This is the barrel of a gripper's air cylinder, between the housing above and a robot plate below; 400 are needed a year. From the middle of the mounting face, the housing's feet land at 28 mm, with a recess 68.2 mm long and 5.5 mm high between them, M5 threads at (±42, ±9) and 4 mm dowels at (38, 0) and (-44, 0) that stand out 4 mm. The piston suits a 60 x 44 mm oval bore and enters from below; its seal travels from 12.5 to 29.3 mm at up to 8 bar. A cover 68 mm long and 5.4 mm thick closes the underside, with a 60.9 x 44.9 mm spigot reaching 7.5 mm and M4 screws at (±23.5, -23.5) and (±26, 23.5). The plate has M6 screws on 80 x 44 mm with 9 mm sleeves, or takes M5 screws from above in the same places. Air passages continue at (±29.8, -19.5) and (45.8, 0); the one at (29.8, -19.5) also feeds the space under the piston. Two 3.3 mm switch slots run down the front, 9.6 mm apart. The body is 100 mm long and 58 mm wide.

The bore decides the process: it must be smooth for a lip seal and open at both ends for polishing. I mill the barrel from 6061-T6, hard anodise it and polish the bore to Ra 0.4.

The housing must stand on the two shoulders at 28 mm. The central step therefore stops at 33.45 mm, 0.05 mm short of the recess, and a 1.5 mm cord in a 1.1 mm groove seals that gap. Both step heights have to hold 0.02 mm.

The lowest part of the bore, up to 11.5 mm, is 0.5 mm larger all round. The air notch opens there, so the seal passes its edge untouched, and a 30 degree cone then leads the seal into the bore. Behind the switch slots 4.3 mm of wall remains along the seal's track, and 1.2 mm beside the cord's groove.

The M5 heads sink 17 mm into the underside, leaving 11 mm to clamp. Two dowels sit at unequal distances, 38 and 44 mm from the middle, so the barrel fits one way only.

The model, in build123d:

```python
"""Extension. The cylinder barrel."""

import math
from collections import namedtuple
from build123d import *

Thread = namedtuple("Thread", "d pitch depth drilled")  # depths of the tap's tip, three pitches or more past the screw's, and of the core hole
Bore = namedtuple("Bore", "d depth")
UP = (0, 0, 1)
DOWN = (0, 0, -1)
FRONT = (0, -1, 0)
ON_FLOOR = (Align.CENTER, Align.CENTER, Align.MIN)
HANGING = (Align.CENTER, Align.CENTER, Align.MAX)
SIDES = (1, -1)
BODY_L = 100
BODY_W = 58
FOOT_Z = 28  # the housing's feet stand on the extension's shoulders
STEP_L, STEP_H, STEP_PLAY = 68.2, 5.5, 0.2  # recess between the feet, in housing and extension alike
JOINT_Z = FOOT_Z + STEP_H
STEP_TOP_Z = JOINT_Z - 0.05  # the step stays 0.01 to 0.09 clear, so that the feet take the screws' force; both step heights hold 0.02
EDGE, LEAD = 0.4, 0.3  # broken edges; lead-in of holes and spigots
MOUNT_X, MOUNT_Y = 40, 22
MOUNT_THREAD, MOUNT_CORE = Thread(6, 1, 16, FOOT_Z), 5.1  # the core lets an M5 pass
CENTRING = Bore(9, 2.5)  # H7 for 9 mm centring sleeves, in the base
SPARE_X, SPARE_Z, SPARE_SINK = 30.5, 12.4, Bore(7.5, 4)  # cross drilling to the lower chamber
SPARE = Thread(5, 0.8, 10.5, 12)
RISER_X, RISER_Y, RISER_D = 29.8, -19.5, 2.5  # passages from the housing's air ports down to the cover
PURGE_X = 45.8
FEED_D = 3
FEED_SPARE_DEPTH = 18
NOTCH_D = 20
NOTCH_W = 3
NOTCH_A = (23, -8)
NOTCH_A_TOP = 11.3  # below the piston seal's track
BASE_PORT = Thread(3, 0.5, 6, 6)  # hose-free port in the base, sealed by an O-ring in the robot's plate
BORE_L, BORE_W = 60, 44  # polished to Ra 0.4
BORE_RELIEF, RELIEF_Z, BORE_LEAD_ANGLE = 0.5, 11.5, 30  # the piston seal passes the air notch untouched and is led into the bore
END_DOWEL_IN = 6.5
TIE_X = 42
TIE_Y = 9
TIE_SINK = Bore(9.5, 17)
TIE_HOLE = 5.5
COVER_FRONT_X, COVER_REAR_X, COVER_SCREW_Y = 23.5, 26, 23.5  # unequal, so that the cover fits one way only
COVER_THREAD = Thread(4, 0.7, 9.3, 11)
DOWEL_L = 10
DOWEL_IN = 6
DOWEL_SLIP = 4.04
DOWEL_ROOM = 0.5  # past the free end
DOWEL_SEAT, END_DOWEL_SEAT = (Bore(DOWEL_SLIP, DOWEL_L - pressed + DOWEL_ROOM) for pressed in (DOWEL_IN, END_DOWEL_IN))
FOOT_DOWELS = [(x, 0, FOOT_Z) for x in (38, -44)]  # unequal, so that the extension fits one way only
REAM_STOCK, REAM_ROOM = 0.2, 0.6  # a reamed hole is drilled so much smaller and deeper
CORD_DEPTH = 1.1
FACE_LAND, FACE_GROOVE = 1, Bore(2.1, CORD_DEPTH)  # oval rings; the groove's width and depth
RISER_RING_SEAT = Bore(6.4, CORD_DEPTH)
SLOT_X, SLOT_D, SLOT_MOUTH = 4.8, 3.3, 2.5  # round slots for 3 mm magnetic switches
SLOT_Y = -BODY_W / 2 + math.sqrt(SLOT_D**2 - SLOT_MOUTH**2) / 2


def four(x, y, z):
    return [(i * x, j * y, z) for i in SIDES for j in SIDES]


def on_front(x, z, y=-BODY_W / 2):
    return [(i * x, y, z) for i in SIDES]


def risers(z):
    return [(i * RISER_X, RISER_Y, z) for i in SIDES]


def cover_screws(z):
    return on_front(COVER_FRONT_X, z, -COVER_SCREW_Y) + on_front(COVER_REAR_X, z, COVER_SCREW_Y)


def hole(spots, out, d, depth, lead=0):
    """Holes that start at spots, on a face that looks toward out."""
    with Locations(*[Plane(spot, z_dir=out) for spot in spots]):
        Cylinder(d / 2, depth, align=HANGING, mode=Mode.SUBTRACT)
        if lead:
            Cone(d / 2, d / 2 + lead, lead, align=HANGING, mode=Mode.SUBTRACT)


def tapped(spots, out, thread, lead=0):
    hole(spots, out, thread.d - thread.pitch, thread.drilled)
    hole(spots, out, thread.d, thread.depth, lead)


def reamed(spots, out, d, depth, lead=LEAD):
    hole(spots, out, round(d - REAM_STOCK, 1), depth + REAM_ROOM)
    hole(spots, out, d, depth, lead)


def oval(z, grow=0, length=BORE_L):
    """The bore's outline at height z, grown all round."""
    with BuildSketch(Plane.XY.offset(z), mode=Mode.PRIVATE) as outline:
        SlotOverall(length + 2 * grow, BORE_W + 2 * grow)
    return outline.sketch


def face_groove(z):
    return oval(z, FACE_LAND + FACE_GROOVE.d) - oval(z, FACE_LAND)


def oval_bevel(z0, grow0, z1, grow1):
    loft([oval(z0, grow0), oval(z1, grow1)], ruled=True, mode=Mode.SUBTRACT)


def band(low, high, width, across=0, mode=Mode.ADD):
    """A rectangle in the current sketch, between two heights."""
    with Locations((across, (low + high) / 2)):
        Rectangle(width, high - low, mode=mode)


with BuildPart() as extension:
    with BuildSketch(Plane.XZ):
        band(0, FOOT_Z, BODY_L)
        band(FOOT_Z, STEP_TOP_Z, STEP_L - STEP_PLAY)
    extrude(amount=BODY_W / 2, both=True)
    chamfer(extension.faces().filter_by(Axis.Y).edges().filter_by_position(Axis.Z, 1, JOINT_Z), EDGE)
    with Locations(*on_front(BODY_L / 2, FOOT_Z, 0), *on_front((STEP_L - STEP_PLAY) / 2, STEP_TOP_Z, 0)):
        Box(EDGE * math.sqrt(2), BODY_W, EDGE * math.sqrt(2), rotation=(0, 45, 0), mode=Mode.SUBTRACT)
    Box(STEP_L, BODY_W, STEP_H, align=ON_FLOOR, mode=Mode.SUBTRACT)

    # Bore and face seals
    extrude(oval(STEP_H), FOOT_Z, mode=Mode.SUBTRACT)
    extrude(oval(STEP_H, BORE_RELIEF), RELIEF_Z - STEP_H, mode=Mode.SUBTRACT)
    oval_bevel(STEP_H, BORE_RELIEF + LEAD, STEP_H + LEAD, BORE_RELIEF)
    oval_bevel(RELIEF_Z, BORE_RELIEF, RELIEF_Z + BORE_RELIEF / math.tan(math.radians(BORE_LEAD_ANGLE)), 0)
    oval_bevel(STEP_TOP_Z - LEAD, 0, STEP_TOP_Z, LEAD)
    extrude(face_groove(STEP_TOP_Z), FACE_GROOVE.depth, dir=DOWN, mode=Mode.SUBTRACT)

    # Air
    hole(risers(STEP_TOP_Z), UP, RISER_D, FOOT_Z)
    hole(risers(STEP_TOP_Z), UP, *RISER_RING_SEAT)
    spare = [(SPARE_X, -BODY_W / 2, SPARE_Z)]
    hole(spare, FRONT, *SPARE_SINK)
    tapped(spare, FRONT, SPARE)
    hole(spare, FRONT, FEED_D, FEED_SPARE_DEPTH)
    hole([(*NOTCH_A, NOTCH_A_TOP)], UP, NOTCH_D, NOTCH_W)
    hole([(PURGE_X, 0, FOOT_Z)], UP, RISER_D, FOOT_Z)
    hole([(PURGE_X, 0, FOOT_Z)], UP, *RISER_RING_SEAT)
    tapped([(PURGE_X, 0, 0)], DOWN, BASE_PORT)

    # Mounting holes, screws, dowels and switch slots
    tapped(four(MOUNT_X, MOUNT_Y, 0), DOWN, MOUNT_THREAD)
    hole(four(MOUNT_X, MOUNT_Y, 0), DOWN, MOUNT_CORE, FOOT_Z)
    hole(four(MOUNT_X, MOUNT_Y, 0), DOWN, *CENTRING, lead=LEAD)
    hole(four(TIE_X, TIE_Y, 0), DOWN, *TIE_SINK)
    hole(four(TIE_X, TIE_Y, 0), DOWN, TIE_HOLE, FOOT_Z)
    reamed(FOOT_DOWELS, UP, *DOWEL_SEAT)
    tapped(cover_screws(STEP_H), DOWN, COVER_THREAD)
    hole(on_front(SLOT_X, JOINT_Z, SLOT_Y), UP, SLOT_D, FOOT_Z)

result = extension.part
```
